Grinding water runs down the inside of the machine's two doors. We need a part on each door that throws it back into the tray before it reaches the doorway's sill.

Heights are from the doorway's lower edge, depths from the door's front face. The door is a pan of 2 mm steel with rims 20 mm deep; between the bends of its side rims the skin is flat for 320 mm. The window pane and its frame end at height 88.5 mm. A fixed apron leads into the tray. Its front edge lies 31 mm deep at height 51 mm, and it falls toward the back at 10 degrees. The tray's front wall stands 49 mm deep. In the middle of the doorway a rubber strip 60 mm long lies on the apron and leads in what runs down between the doors. It reaches forward to about 20 mm deep, where its top is at height 54.7 mm.

The door swings outward through 115 degrees, and the part must pass over the apron each time. Operators reach past the open door. The only load is running water with silicon sludge. Yearly need: 80.

Water has to leave the door above the apron and behind its front edge. A strip of 2 mm DC01, laser-cut and bent once, does this. It is welded to the skin and rims and powder-coated with the door, so no water gets behind it.

The 16 mm flange starts at height 86 mm, just under the pane's frame, and so catches what runs off the glass. From its lower edge the lip runs inward for 38 mm along its slope and falls at 20 degrees, which keeps the water moving to the tip. The tip ends about 38 mm deep. That is 6 to 7 mm past the apron's edge and 11 mm short of the tray's wall. It hangs about 6 mm higher than the apron's edge and 2.3 mm higher than the front of the rubber strip, so the door swings free.

At 320 mm long the flange lies flat between the bends of the side rims; a longer one would ride up on them. Its ends stop 2 mm short of the rims' inner faces, so the weld there is built up with filler rod to close the gap as far as the rims reach. The lip stands out beyond the rims when the door is open, so its two free corners are rounded to 4 mm.

The part in CadQuery (millimetres):

```python
"""Drip lip.

The origin is the middle of the flange's upper edge, on the face that lies against the door's skin: height 86, depth 2.
x runs along the door, y up, and z out toward the door's front.
"""

import math
import cadquery as cq

SKIN = 2
OPENING_W = 662
GAP = 2
DOOR_W = (OPENING_W - 3 * GAP) / 2
DRIP_L = DOOR_W - 4 * SKIN
DRIP_FLANGE = 16
DRIP_REACH = 38
DRIP_SLOPE = 20
DRIP_R = 4


def polar(r, angle):
    return cq.Vector(r * math.cos(math.radians(angle)), r * math.sin(math.radians(angle)))


t = SKIN
length = DRIP_L
reach = DRIP_REACH
slope = DRIP_SLOPE
flange = DRIP_FLANGE

knee = cq.Vector(-flange, 0)
inner = knee + cq.Vector(t * math.tan(math.radians(45 - slope / 2)), -t)
tip = knee + polar(reach, -90 - slope)
end = tip + polar(t, -slope)
section = [(p.x, p.y) for p in (cq.Vector(0, 0), knee, tip, end, inner, cq.Vector(0, -t))]

lip = (
    cq.Workplane("YZ")
    .workplane(offset=-length / 2)
    .polyline(section)
    .close()
    .extrude(length)
    .edges(cq.selectors.NearestToPointSelector((0, knee.x, knee.y)))
    .fillet(2 * t)
    .edges(cq.selectors.NearestToPointSelector((0, inner.x, inner.y)))
    .fillet(t)
    .edges()
    .filter(lambda e: abs(e.Length() - t) < 0.01 and e.Center().z < tip.y)
    .fillet(DRIP_R)
)

result = lip
```
